Design the inner cross wall near the front of a welded manipulator housing.

- It stiffens the front and stops an oil feed ring from turning with the spindle.
- Datum: spindle axis; depths from the front wall's face.
- Housing inside: 1,030 wide, floor 540 below the axis, roof 490 above.
- The feed ring's arm points right, level with the axis: 40 wide, reaching to radius 340, with a foot 120 wide out to 278 from the axis. It lies at depths 300.5 to 380.5 and slides 25 each way. Seal drag is up to 4 kNm.
- Parts up to 550 diameter pass through at assembly; a valve on the spindle then turns there within radius 245.
- Three hoses cross it: one 10 thick, 50 to the right and 315 up, and two 18 thick, one 100 to the right and 372 up, the other 188 to the right and 332 up.
- The left wall has a hand opening, 190 long and 140 high, centred at depth 305 and 295 below the axis.
- Oil must run freely along the floor.
- 6 a year.

One plate does both jobs if it stands where the arm always crosses it. At depths 325 to 355, the 80 mm long arm fills the full thickness at both ends of the slide, to within half a millimetre.

The plate is 30 mm S355, 1,030 square, flame-cut and welded in all round. Only the slot's two flanks need machining: the arm slides on them under load, and a flame cut through 30 mm can stray by most of the 1 mm of play. Cut the slot to 37 and mill it to 41 with a 20 mm cutter before the plate is welded in. The slot is 41 wide for the 40 mm arm and ends at radius 350, so the arm's tip has 10 mm. Against 4 kNm it bears between radius 300 and 340: 12.5 kN on 40 x 30, about 10 MPa.

A 600 mm central hole passes the 550 mm parts with 25 all round, and the corners of the arm's foot, at radius 284, with 15. Three 200 mm circles do the rest. One runs into the central hole at the upper right, for the hoses. One is cut by the floor edge and lets oil through. One is cut by the left edge, and keeps the wall out of the hand opening.

The model, in CadQuery:

```python
"""Bulkhead. Stiffens the front, and takes the feed ring's torque arm in a slot.

Seen from the front, x runs right and y up from the spindle's axis; z runs forward from the plate's rear face, at depth 355.
"""

import cadquery as cq

GROUND = 0.2
RAIL_H = 150 - GROUND
STRIP_T = 30 - GROUND
LINER_T = 10 + 2 * GROUND
SKID_Z = RAIL_H + STRIP_T + LINER_T
AXIS_Z = SKID_Z + 710
HALF = 545
BELOW = 570
ABOVE = 520
WALL = 30
INSIDE = HALF - WALL
HAND_HOLE = 200
BULKHEAD_WAY = (130, 315)
HATCH_Z = 605
DRUM_D = 560
ARM_W = 40
ARM_R = (245, 278, 340)


def cross_plate(half, low, high):
    """Outline of a plate across the spindle, about its axis."""
    return cq.Workplane("XY").moveTo(0, (high - low) / 2).rect(2 * half, low + high)


wall = (
    cross_plate(INSIDE, BELOW - WALL, ABOVE - WALL)
    .extrude(WALL)
    .moveTo(0, 0)
    .circle(DRUM_D / 2 + 20)
    .cutThruAll()
    .moveTo((ARM_R[2] + 10) / 2, 0)
    .rect(ARM_R[2] + 10, ARM_W + 1)
    .cutThruAll()
    .pushPoints([BULKHEAD_WAY, (0, WALL - BELOW), (-INSIDE, HATCH_Z - AXIS_Z)])
    .circle(HAND_HOLE / 2)
    .cutThruAll()
)

result = wall
```
